- Part of a survey drone's starboard wing, from 306 to 396 mm outboard of the centreline; 30 a year.
- Datum: leading edge, chord plane; x forward, z up.
- Ends: NACA 3412, chord 239 mm inboard and 234 mm outboard, glued to the next sections. The outboard neighbour brings its own rib.
- Tubes along the span: 10 mm at (x, z) = (-60, 5.5) and (-153, 4.4); 8 mm at (-31, 3.8).
- A 16 mm rotor arm lies along x in the inboard joint plane, z = -10, back to x = -130, with vertical M3 bolts at x = -11 and -44. The inboard neighbour holds its other half in a fairing from x = 12 to -172, down to z = -28. The rear bolt also holds the brace of a landing leg under the pod: a pad 12 mm wide, from x = -50 to -32, against a flat at z = -27.
- The aileron begins 329.6 mm out. It turns ±35° on a 4 mm rod at (-176, 3.2) that starts 312 mm out; its nose radius is 7.8 mm.
- The arm brings half of 32 N, upward at x = 170.
- Servo and radio cables pass through.

Two jobs meet in 90 mm: the outer half of the arm's socket and the first bearing of the aileron.

At the inboard end, a 1.5 mm rib closes half a pod that is solid below the arm, with bosses round the bolts. The rib is also the glue face and the foot on which the piece is printed. The arm's bore lies flat in that position, so it has 45° flanks.

From 329 mm outward the rear of the wing opens into a round cove, 0.8 mm clear of the aileron's nose. Its lips are thickened, because a 0.5 mm edge would be easily bent. Inboard of the aileron, the trailing edge is left solid to carry the rib at the aileron's end, and a cone backs the 4.3 mm bore of the hinge rod.

The pod's wall is 0.9 mm; elsewhere the PLA skin and the webs at the tubes are 0.5 mm. The outboard end is open, since the next section has the rib. A 68 x 12 mm slot passes the cables and lets the cell between the 10 mm tubes breathe. The other three cells, two ahead of these tubes and one behind, have a 2 mm vent each through the lower skin, at x = -16, -45 and -162, 360 mm out. Holes in the inboard rib wouldn't do: they would end at the inboard neighbour's rib, which is solid there, and the outboard neighbour's rib closes the other end.

The model, in FreeCAD:

```python
"""Right middle wing."""

import math
import FreeCAD as App
import Part
from FreeCAD import Vector

SKIN = 0.5
RIB, MAIN_RIB = 0.9, 1.5
FLANGE = 2.1
SLIP = 0.3  # play of a tube or rod in a printed bore
M3_CLEAR = 3.4
M3_HEAD = 6.4
M3_NUT_POCKET = 5.8
ROOT_CHORD, TAPER, INCIDENCE = 255, 3, 1
THICKNESS, CAMBER = 0.12, 0.03
TRAILING_EDGE = 2 * SKIN  # two beads thick
ARM_Y = 306
AILERON_Y = 329
OUTER_Y = 556
TIP_Y = 712
BAY_Y = 396
POD_ROWS = [(12, 14, -24, 14, -4, 2.4), (-8, 21, -27, 16, 0, 2), (-45, 30, -28, 16, 4, 1.8), (-90, 30, -26, 13, 4, 1.8), (-132, 24, -22, 10, 3, 1.8), (-172, 7, -3, 6, 2, 2)]  # x, half width, bottom, top, widest line, fullness
POD_GABLE = [(12, 13, -4), (-8, 20, 0), (-25, 30, 2), (-45, 36, 4), (-90, 35, 4), (-132, 25, 3), (-172, 6, 2)]  # x, y, z of the ridge that roofs its room
SPAR_D, SPAR_LENGTH, SPARS = 10, 1000, [(-60, 5.5), (-153, 4.4)]  # x, z
SPAR_END = (SPAR_LENGTH + SLIP) / 2
SUPPORT_D, SUPPORT_LENGTH, SUPPORT = 8, 500, (-31, 3.8)
AILERON_ROD_D, AILERON_ROD_LENGTH, AILERON_HINGE = 4, 400, (-176, 3.2)
COVE_GAP = 0.8
COVE_LIP = 43  # degrees from the chord at which the cove thickens into its lips
WIRE_WAY = (-106, 6, 68, 15)  # x, z, length and height of the slot in each rib
VENT_XS, VENT_Y, VENT_D = (-16, -45, -162), 360, 2  # one for each cell that the slot doesn't reach
TUBE_D = 16
ARM_Z, ARM_LENGTH, ARM_END = -10, 230, 100
KEEL_Z = -2.7  # from the arm's axis; the pod is solid below this
SOCKET_BOLT, BRACE_BOLT = (-11, -13.8, 20.5), (-44, -17, 24)  # x, then heights from the arm's axis: seat under the pod, seat of the nut
ARM_PLACE = Vector(0, ARM_Y, ARM_Z)


def sin(degrees):
    return math.sin(math.radians(degrees))


def cos(degrees):
    return math.cos(math.radians(degrees))


def tan(degrees):
    return math.tan(math.radians(degrees))


def block(xs, ys, zs):
    """A box between two values on each axis, the lower one first."""
    return Part.makeBox(xs[1] - xs[0], ys[1] - ys[0], zs[1] - zs[0], Vector(xs[0], ys[0], zs[0]))


def rod(start, end, d, end_d=None):
    """A cylinder or a cone from one point to another."""
    start = Vector(*start)
    way = Vector(*end) - start
    if end_d:
        return Part.makeCone(d / 2, end_d / 2, way.Length, start, way)
    return Part.makeCylinder(d / 2, way.Length, start, way)


def spanwise(at, y0, y1, d, end_d=None):
    return rod((at[0], y0, at[1]), (at[0], y1, at[1]), d, end_d)


def upright(x, y, z0, z1, d):
    return rod((x, y, z0), (x, y, z1), d)


def prism(points, way):
    """An outline, drawn out along a vector."""
    return Part.Face(Part.makePolygon(points + [points[0]])).extrude(way)


def lying_bore(x0, x1, d):
    """A bore along x whose flanks rise at 45 degrees to a short flat, so that it prints on its side"""
    r = d / 2
    half = [(-r - 0.1, 0.4 * r), (-0.7 * r, 0.71 * r), (0.7 * r, 0.71 * r), (r + 0.1, 0.4 * r)]
    outline = half + [(y, -z) for y, z in reversed(half)]
    flanks = prism([Vector(x0, y, z) for y, z in outline], Vector(x1 - x0, 0, 0))
    return rod((x0, 0, 0), (x1, 0, 0), d).fuse(flanks).removeSplitter()


def nut_pocket(z0, z1):
    corner = M3_NUT_POCKET / 2 / cos(30)
    return prism([Vector(corner * cos(a), corner * sin(a), z0) for a in range(30, 390, 60)], Vector(0, 0, z1 - z0))


def bolt_way(place, head_seat, nut_seat, reach=60):
    """The hole of an M3 bolt along z: counterbore, shank and the pocket that keeps its nut from turning. It is printed along x."""
    bores = [lying_bore(*size).rotated(Vector(0, 0, 0), Vector(1, 0, 1), 180)
             for size in ((head_seat - reach, head_seat, M3_HEAD), (head_seat, nut_seat, M3_CLEAR))]
    return [tool.translated(place) for tool in (*bores, nut_pocket(nut_seat, nut_seat + reach))]


def spline(points, periodic=False):
    """A curve through points, with evenly spaced parameters."""
    curve = Part.BSplineCurve()
    count = len(points) + (1 if periodic else 0)
    curve.interpolate(Points=points, PeriodicFlag=periodic, Parameters=[float(k) for k in range(count)])
    return curve.toShape()


def naca(u, chord, thickness, camber):
    """Height of the mean line and half thickness of a four-digit section, at the fraction u of its chord."""
    half = 5 * thickness * chord * (0.2969 * u**0.5 - 0.126 * u - 0.3516 * u**2 + 0.2843 * u**3 - 0.1036 * u**4) + u * TRAILING_EDGE / 2
    return camber * chord * (1 - ((u - 0.4) / (0.4 if u < 0.4 else 0.6)) ** 2), half


def foil(place, chord, thickness, camber, wall=0):
    """A section with its leading edge at the place and its chord along -x; with wall, the room inside it."""
    reach, steps = 1, 10
    while wall and naca(reach, chord, thickness, camber)[1] < wall + TRAILING_EDGE / 2:
        reach -= 0.001

    def point(a):
        mean, half = naca(reach * a * a, chord, thickness, camber)
        return Vector(-reach * a * a * chord, 0, mean + (half if a < 0 else -half))

    points = []
    for k in range(-steps, steps + 1):
        way = (point(k / steps + 1e-4) - point(k / steps - 1e-4)).normalize()
        points.append(place.multVec(point(k / steps) + Vector(way.z, 0, -way.x) * wall))
    return Part.Wire([spline(points), Part.LineSegment(points[-1], points[0]).toShape()])


def wing_chord(y):
    return ROOT_CHORD - abs(y) * tan(TAPER)


def wing_twist(y):
    return INCIDENCE * (1 - abs(y) / TIP_Y)


def wing_section(y, wall=0):
    place = App.Placement(Vector(0, y, 0), App.Rotation(Vector(0, 1, 0), -wing_twist(y)))
    return foil(place, wing_chord(y), THICKNESS, CAMBER, wall)


def wing_body(y0, y1, wall=0):
    return Part.makeLoft([wing_section(y0, wall), wing_section(y1, wall)], True, True)


def wing_half_thickness(x, y):
    return naca(-x / wing_chord(y), wing_chord(y), THICKNESS, CAMBER)[1]


def oval_point(angle, x, half, low, high, mid, fullness):
    """A point of a body's section, at that angle from its top."""
    across, up = (math.copysign(abs(v) ** (2 / fullness), v) for v in (sin(angle), cos(angle)))
    return Vector(x, half * across, mid + up * (high - mid if up > 0 else mid - low))


def oval(row):
    return Part.Wire([spline([oval_point(a, *row) for a in range(0, 360, 30)], True)])


def oval_body(rows, wall=0):
    """A smooth body through rows; with wall, the room inside it."""
    sections = []
    for k, row in enumerate(rows):
        a, b = rows[max(k - 1, 0)], rows[min(k + 1, len(rows) - 1)]
        side, below, above = (wall * math.hypot(1, (b[i] - a[i]) / (b[0] - a[0])) for i in (1, 2, 3))
        sections.append(oval((row[0], row[1] - side, row[2] + below, row[3] - above, *row[4:])))
    return Part.makeLoft(sections, True, False, False, 8)


def pod_body(wall=0):
    body = oval_body(POD_ROWS, wall)
    if wall:
        gable = [Part.makePolygon([Vector(x, y, z), Vector(x, 0, z + 0.9 * y), Vector(x, -y, z), Vector(x, 0, z - 0.9 * y), Vector(x, y, z)])
                 for x, y, z in POD_GABLE]
        body = body.common(Part.makeLoft(gable, True, True))
    return body.translated(Vector(0, ARM_Y, 0))


def spar_web(at, d, y0, y1):
    """A web from skin to skin, with the sleeve of a tube or rod."""
    return [block((at[0] - SKIN / 2, at[0] + SKIN / 2), (y0, y1), (-40, 40)), spanwise(at, y0, y1, d + SLIP + 2 * SKIN)]


def wire_way(y0, y1, sill):
    x, z, length, height = WIRE_WAY
    z, r = z + sill / 2, (height - sill) / 2
    x0, x1 = x - length / 2, x + length / 2
    a, b = Vector(x0 + r, y0, z + r), Vector(x1 - r, y0, z + r)
    c, d = Vector(x1 - r, y0, z - r), Vector(x0 + r, y0, z - r)
    slot = Part.Wire([
        Part.LineSegment(a, b).toShape(),
        Part.Arc(b, Vector(x1, y0, z), c).toShape(),
        Part.LineSegment(c, d).toShape(),
        Part.Arc(d, Vector(x0, y0, z), a).toShape(),
    ])
    return Part.Face(slot).extrude(Vector(0, y1 - y0, 0))


def arm_socket():
    """What stays solid in the pod: its front wall, its keel, the arm's sleeve and the two bolt bosses."""
    front, rear = POD_ROWS[0][0], ARM_END - ARM_LENGTH - 2
    return [block((front - 3, front + 1), (ARM_Y - 40, ARM_Y + 40), (-40, 40)),
            block((rear, front), (-30, 30), (-30, KEEL_Z)).translated(ARM_PLACE),
            rod((front, 0, 0), (rear, 0, 0), TUBE_D + SLIP + 2 * FLANGE).translated(ARM_PLACE),
            *(upright(x, ARM_Y, -40, 40, 10) for x, *_ in (SOCKET_BOLT, BRACE_BOLT))]


def wing_bores():
    """For the spars, the support tube, the arm and its bolts, and the seat of the leg's brace."""
    x, seat, _ = BRACE_BOLT
    return [*(spanwise(at, 0, SPAR_END, SPAR_D + SLIP) for at in SPARS),
            spanwise(SUPPORT, TIP_Y - SUPPORT_LENGTH - SLIP, TIP_Y, SUPPORT_D + SLIP),
            lying_bore(ARM_END - ARM_LENGTH, ARM_END, TUBE_D + SLIP).translated(ARM_PLACE),
            block((x - 7, ARM_END), (-7, 7), (seat - 5, seat)).translated(ARM_PLACE),
            *(tool for x, head, nut in (SOCKET_BOLT, BRACE_BOLT) for tool in bolt_way(ARM_PLACE + Vector(x, 0, 0), head, nut))]


def cove(hinge, y0, y1, radii, lip, wall=0):
    """The room of a control surface: a cone round its nose, and all that lies behind the lips."""
    return [spanwise(hinge, y0, y1, *(2 * (r + wall) for r in radii)), block((hinge[0] - 100, hinge[0] + lip + wall), (y0, y1), (-30, 30))]


def make_left_middle_wing():
    """From the middle of the pod to the rib at the bay."""
    radii = [wing_half_thickness(AILERON_HINGE[0], y) + COVE_GAP - 0.2 for y in (AILERON_Y, OUTER_Y)]

    room = wing_body(ARM_Y - 40, OUTER_Y + 1, SKIN).fuse(pod_body(RIB))
    room = room.common(block((-ROOT_CHORD - 1, 50), (ARM_Y + MAIN_RIB, BAY_Y + 1), (-50, 50)))
    room = room.cut(spar_web(SUPPORT, SUPPORT_D, ARM_Y, TIP_Y) + [solid for at in SPARS for solid in spar_web(at, SPAR_D, ARM_Y, TIP_Y)])
    room = room.cut(cove(AILERON_HINGE, AILERON_Y - RIB, OUTER_Y + 2, radii, 4, SKIN) + spar_web(AILERON_HINGE, AILERON_ROD_D, ARM_Y, AILERON_Y))
    rod_boss = spanwise(AILERON_HINGE, AILERON_Y - 12, AILERON_Y - RIB / 2, AILERON_ROD_D, 2 * radii[0] + MAIN_RIB)
    edge = block((-ROOT_CHORD, AILERON_HINGE[0]), (ARM_Y, AILERON_Y), (-40, 40))  # solid, to carry the rib at the aileron's end
    room = room.cut([*arm_socket(), rod_boss, edge])
    lips = [(AILERON_HINGE[0] + (r + SKIN) * cos(COVE_LIP), y) for r, y in zip(radii, (AILERON_Y - RIB, OUTER_Y + 2))]
    outline = lips + [(AILERON_HINGE[0], y) for _, y in reversed(lips)]
    room = room.cut(prism([Vector(x, y, -30) for x, y in outline], Vector(0, 0, 60)))

    wing = wing_body(ARM_Y - 40, OUTER_Y).fuse(pod_body())
    wing = wing.common(block((-ROOT_CHORD - 1, 50), (ARM_Y, BAY_Y), (-50, 50)))
    wing = wing.cut(room)
    wing = wing.cut(wing_bores())
    wing = wing.cut([*cove(AILERON_HINGE, AILERON_Y, OUTER_Y + 1, radii, 4),
                     spanwise(AILERON_HINGE, TIP_Y - AILERON_ROD_LENGTH, TIP_Y, AILERON_ROD_D + SLIP)])
    wing = wing.cut(wire_way(ARM_Y - 1, ARM_Y + MAIN_RIB + 0.5, 3))  # cable way
    wing = wing.cut([upright(x, VENT_Y, -12, 0, VENT_D) for x in VENT_XS])  # vents, through the lower skin alone
    return wing.removeSplitter()


piece = make_left_middle_wing()

result = piece.mirror(Vector(0, 0, 0), Vector(0, 1, 0))
Part.show(result)
```
